- The shaft of a small servomotor, 2,000 rpm. 3,000 a year.
- Datum: the motor's mounting face, z rearward.
- Coupling: a 9 H7 clamp grips at z -12.5 to -3.5; its bore ends at z -20.5.
- Front bearing: 10 mm bore, z 1 to 9.
- Magnet core: 12 mm bore, z 10 to 45, carries up to 1.8 N m.
- Brake hub: 10 mm bore, z 53 to 63, with a 3 x 3 x 8 mm key; 1.4 N m. It must not move along the shaft.
- Rear bearing: 8 mm bore, z 69 to 76; it fixes the rotor lengthwise against a 40 N spring.
- Encoder magnet's holder: 6 mm bore, 3.2 mm deep, from z 77.7.
- Shock torque at the coupling: 3.7 N m.

Everything has to slide on from one end or the other, so the shaft is thickest at a 13 mm collar, z 9 to 10, and steps down both ways. The front bearing stops on one side of the collar and the core on the other.

Behind the collar come 12.03 mm for a pressed core, 11.8 mm of relief, 10 mm for the brake hub, 8 mm for the rear bearing and a 5.97 mm stub for the glued holder. The core therefore touches nothing until its own seat.

The brake hub sits between the 11.8 mm shoulder and a circlip, with a keyway 1.8 mm deep. The rear bearing is held the same way, which fixes the rotor lengthwise.

The drive end is plain, 9 mm and 20 mm long, to suit a clamp. At 3.7 N m it sees 26 MPa in torsion, so C45 without hardening is enough. It is turned from both ends of bright bar, and the seats are ground.

The part in build123d (millimetres):

```python
"""Rotor shaft."""

from build123d import *

EDGE, LEAD = 0.3, 0.5  # broken edges and lead-in chamfers
B6000 = (10, 26, 8, 15.1)
B608 = (8, 22, 7, 12.5)
CLIP_10 = (9.6, 1.1, 1, 13.2)
CLIP_8 = (7.6, 0.9, 0.8, 10.6)
KEY_PRESS = 0.02
PRESS = 0.03
MOTOR_AT = 71
FLANGE_T = 6
CASE_L = 52
MOTOR_SHAFT_D = 9
MOTOR_SHAFT_OUT = 20
SPRING_T = 1
WEB_FROM = 11
CASE_AT = MOTOR_AT + FLANGE_T
SHIELD_AT = CASE_AT + CASE_L
SHEET_T = 0.5
SHEETS = 70
STACK_FROM = 4
STACK_L, STACK_AT = SHEET_T * SHEETS, CASE_AT + STACK_FROM
CORE_BORE = 12
ROTOR_COLLAR_D, RELIEF_D, BRAKE_SHAFT_D = 13, 11.8, 10
STUB_D, STUB_L, STUB_FROM, STUB_PLAY = 6, 3, 1.7, 0.03
BRAKE_L = 16
BRAKE_HUB = (16, 18, 10)
BRAKE_KEY = (3, 8, 1.8)
WEB_AT = SHIELD_AT + WEB_FROM
BRAKE_AT = WEB_AT - BRAKE_L
BRAKE_KEY_AT = BRAKE_AT + BRAKE_HUB[2] / 2
HUB_CLIP_AT = BRAKE_AT + BRAKE_HUB[2]
ROTOR_CLIP_AT = WEB_AT + B608[2]
HOLDER_AT = ROTOR_CLIP_AT + STUB_FROM


def half_section(*corners):
    """The sketch of a turned piece: corners (diameter, z), with a third value where a corner is chamfered."""
    points = [Vector(c[0] / 2, c[1]) for c in corners]
    outline = []
    for k, corner in enumerate(corners):
        before, here, after = points[k - 1], points[k], points[(k + 1) % len(points)]
        outline += [here + (p - here).normalized() * corner[2] for p in (before, after)] if len(corner) > 2 else [here]
    return Plane.XZ * Face(Wire.make_polygon(outline))


def rotor_steps():
    """Diameter and end of each step of the rotor shaft, from the motor's face."""
    ends = (MOTOR_AT, MOTOR_AT + SPRING_T + B6000[2], STACK_AT, STACK_AT + STACK_L + 1, BRAKE_AT, WEB_AT, HOLDER_AT, HOLDER_AT + STUB_L)
    sizes = (MOTOR_SHAFT_D, B6000[0], ROTOR_COLLAR_D, CORE_BORE + PRESS, RELIEF_D, BRAKE_SHAFT_D, B608[0], STUB_D - STUB_PLAY)
    return [(d, z - MOTOR_AT) for d, z in zip(sizes, ends)]


def clip_groove(d, clip, station):
    """Corners of a circlip's groove in the rotor shaft."""
    z = station - MOTOR_AT
    return [(d, z), (clip[0], z), (clip[0], z + clip[1]), (d, z + clip[1])]


drive, front, collar, core, relief, brake, rear, stub = rotor_steps()
with BuildPart() as shaft:
    revolve(half_section(
        (0, -MOTOR_SHAFT_OUT), (drive[0], -MOTOR_SHAFT_OUT, LEAD), drive, (front[0], drive[1] + LEAD), front, (collar[0], front[1], EDGE),
        collar, (core[0], collar[1]), core, (relief[0], core[1] + LEAD), relief, (brake[0], relief[1]),
        *clip_groove(brake[0], CLIP_10, HUB_CLIP_AT), (*brake, EDGE), (rear[0], brake[1]), *clip_groove(rear[0], CLIP_8, ROTOR_CLIP_AT),
        (*rear, EDGE), (stub[0], rear[1]), (*stub, EDGE), (0, stub[1])), Axis.Z)
    with BuildSketch(Plane.XZ.offset(BRAKE_KEY[2] - BRAKE_SHAFT_D / 2)), Locations((0, BRAKE_KEY_AT - MOTOR_AT)):
        SlotOverall(BRAKE_KEY[1], BRAKE_KEY[0] - KEY_PRESS, rotation=90)  # keyway P9
    extrude(amount=-BRAKE_KEY[2], mode=Mode.SUBTRACT)

result = shaft.part
```
